- Keeps dust and light rain out of a robot joint, between its housing and its removable rear cap.
- The housing's rim is a round wall, 116 outside and 108 inside, cut off on a plane that leans 11° from square.
- With the cap screwed down on its posts, 1 mm is left between cap and rim, all round.
- Only three M3 screws, on a 92 mm circle, hold the cap, so little force is available at the rim.
- Labs open the cap now and then; the seal should stay on the housing.
- 150 a year.

Three small screws can't squeeze solid rubber evenly round a 116 mm rim, so the gasket is soft closed-cell foam, such as EPDM; open cells would let rain through. It is 1.5 mm thick when free and 1 mm when fitted. A third of squeeze takes up small errors in rim and cap, while the cap's posts set the gap.

The rim is a round wall cut at 11°, so its face is an ellipse and a round ring would hang over. The gasket measures 118.2 x 116 mm outside and 110 x 108 mm inside, to cover the rim exactly.

It is cut flat from sheet in one piece, with no joint to leak. It is glued to the rim, so it stays in place when the cap comes off.

The model, in build123d:

```python
"""Large cap gasket."""

from math import cos, radians
from types import SimpleNamespace as Sizes
from build123d import *

GASKET_FREE = 1.5
LARGE = Sizes(
    name="Large", d=116, branch=112, blend=3, out=71, side=69.5, lip=4, rim=49, slant=11, top=82, cavity=108,
    flange=106, play=0.15, stretch=2.5, plate=6, hub=84, nose=-59.5, bolt=5, bolts=10, bolt_pcd=94, bolt_l=16, washer=(9, 1), keyhole=9.6, twist=14, key=(5, 10), key_angle=80,
    hat=True, ratio=101, gear=110, spline=(-59, -49), wave=(-56.5, -49), spline_d=85, cup=63, pilot=(66, 1.2), race=88,
    gear_screw=4, gear_screws=12, gear_pcd=102, gear_l=30, gear_head=-47, spline_screw=4, spline_screws=16, spline_pcd=75, spline_l=25,
    bearing=6805, seal=(33, 4), inner_seal=(22, 30, 4), front=-15, stator=(-8, 22), stator_d=85, rotor_d=51, ledge=26, cover_t=6, spigot=3,
    shaft=28.5, shaft_bore=19, tube=17, tube_bore=14, tube_bearing=6703, carrier=28, brake=(60, 50, 3), clip=(22.9, 1.2), post_r=46, post=25, cap_post=15, board=100, board_t=2.4, board_hole=16,
    duct=(48.5, 9), well=(30, 26), ribs=(20, 41, 10), phase=(33, 8), phase_wire=2.4, solenoid=(33, 16, 14), pin=5, collar=32, rated=140, peak=200, speed=150,
    plugs={"duct power": (27, 15), "duct data": (26, 65), "coax": (16, 100), "tube power": (25, 152), "tube data": (22, 200), "wrist power": (19, 325), "motor": (33, 285), "brake": (36, 105), "encoder": (36, 225)})
m = LARGE

with BuildPart() as p:
    with BuildSketch():
        for r, mode in ((m.d / 2, Mode.ADD), (m.cavity / 2, Mode.SUBTRACT)):
            Ellipse(r / cos(radians(m.slant)), r, mode=mode)
    extrude(amount=GASKET_FREE)

result = p.part
```
